A heated tray hangs between two rails at the front of a laboratory tester. This part keeps tray and rail apart at each screw.

- Gap between the tray's side and the rail: 10 mm.
- An M3 screw runs from the rail through the part into a nut in the tray.
- The tray's side is two layers of 1 mm stainless sheet.
- Worst load: 65 N downwards on one part, when a hand presses on the tray's corner.
- The tray gets hot, and the rails lead into the casing, so little heat should cross.
- Oil may drip on it.
- Four are used in each instrument, 480 a year.

Heat and clamping pull the same way here: a small, stiff ring of a metal that conducts badly. Turned 303 stainless conducts roughly a tenth as well as aluminium and needs no coating against oil.

The ring is 10 mm long, 8 mm outside, with a 3.4 mm bore for the M3 screw. Its section is 41 mm², so each one passes only about 0.07 W per kelvin. The outside diameter also keeps the joint closed. A load of 65 N over 10 mm tips the ring with 650 N mm. Its section modulus is 49 mm³, so this pulls at the ring's edge with 13.4 N/mm²; over 41 mm² the screw must clamp with about 550 N to keep that edge shut, which a tightened M3 exceeds with 1000 N or more. A thinner ring would need more clamp and would press harder into the thin sheet.

The ends are square and the edges are tumbled.

The part in CadQuery (millimetres):

```python
"""Rail spacer."""

import cadquery as cq

CLEAR = {2: 2.4, 3: 3.4, 4: 4.5}  # clearance holes
RAIL_GAP = 10
SPACER_D = 8

outside = SPACER_D
bore = CLEAR[3]
length = RAIL_GAP

result = cq.Workplane("XY").circle(outside / 2).circle(bore / 2).extrude(length)
```
